The top of an open stack of circuit boards needs a cover that protects the processor from fingers while students can still see it. Measured from the stack's centre, the board below is 48 x 62 mm, and four hexagonal posts, 6 mm high with M2.5 threads, stand at x = ±21, y = ±28. A display floats above, its underside 11 mm over the board. Its socket, 10.2 x 2.5 mm and 8.5 mm high, is at x = 3, y = 16.5, and a hexagonal post for it, 4 mm across flats, at x = −8.5, y = −8. Two keys and a four-pin header must be reached from above; they lie within 16 mm of the middle and 11 mm of the front edge. It carries no load beyond handling. 300 a year.

Seeing the processor asks for a clear sheet, and a flat outline with openings is a single laser job in 2 mm acrylic, with no bends or second set-up. It lies on the 6 mm posts, so its top is 8 mm above the board and 3 mm stays free under the display.

The outline repeats the board's 48 x 62 mm with 3 mm corners, so nothing sticks out. Four 2.7 mm holes take the M2.5 screws. A notch 35 mm wide and 12 mm deep in the front edge opens up the keys and the header. It stops about 2 mm short of the front screw holes, which are the plate's weakest places, so those screws are tightened lightly.

The display's socket comes up through a 12.2 x 4.5 mm window with 1 mm to spare all round. Its post passes through a 6 mm hole, 0.7 mm clear of the hexagon's corners.

The model, in build123d:

```python
"""Cover plate."""

from build123d import *

CLEAR = {2: 2.2, 2.5: 2.7, 3: 3.4, 4: 4.5, 5: 5.5}
BOARD_W = 48
BOARD_D = 62
BOARD_R = 3
POSTS = [(x * (BOARD_W / 2 - BOARD_R), y * (BOARD_D / 2 - BOARD_R)) for x in (-1, 1) for y in (-1, 1)]
ACRYLIC_T = 2
KEY_GAP_W, KEY_GAP_D = 35, 12
PIN_PITCH = 2.54
DISPLAY_AT = (3, 4)
DISPLAY_W = 27
DISPLAY_D = 28
DISPLAY_HOLES = [(x * (DISPLAY_W / 2 - 2), y * (DISPLAY_D / 2 - 2)) for x in (-1, 1) for y in (-1, 1)]
DISPLAY_PINS, DISPLAY_PIN_Y = 4, 12.5
DISPLAY_SOCKET_AT = (DISPLAY_AT[0], DISPLAY_AT[1] + DISPLAY_PIN_Y)
DISPLAY_POST_AT = (DISPLAY_AT[0] + DISPLAY_HOLES[0][0], DISPLAY_AT[1] + DISPLAY_HOLES[0][1])


def deck(thickness, holes=()):
    """One level of the stack, with its four post holes; holes are (diameter, places)."""
    with BuildPart() as level:
        with BuildSketch():
            RectangleRounded(BOARD_W, BOARD_D, BOARD_R)
            for d, places in [(CLEAR[2.5], POSTS), *holes]:
                with Locations(*places):
                    Circle(d / 2, mode=Mode.SUBTRACT)
        extrude(amount=thickness)
    return level.part


with BuildPart() as cover:
    add(deck(ACRYLIC_T))
    with BuildSketch():
        with Locations((0, -BOARD_D / 2)):
            RectangleRounded(KEY_GAP_W, 2 * KEY_GAP_D, 2)  # opening for the keys and the debug header
        with Locations(DISPLAY_SOCKET_AT):
            RectangleRounded(DISPLAY_PINS * PIN_PITCH + 2, PIN_PITCH + 2, 1)
        with Locations(DISPLAY_POST_AT):
            Circle(3)
    extrude(amount=ACRYLIC_T, mode=Mode.SUBTRACT)

result = cover.part
```
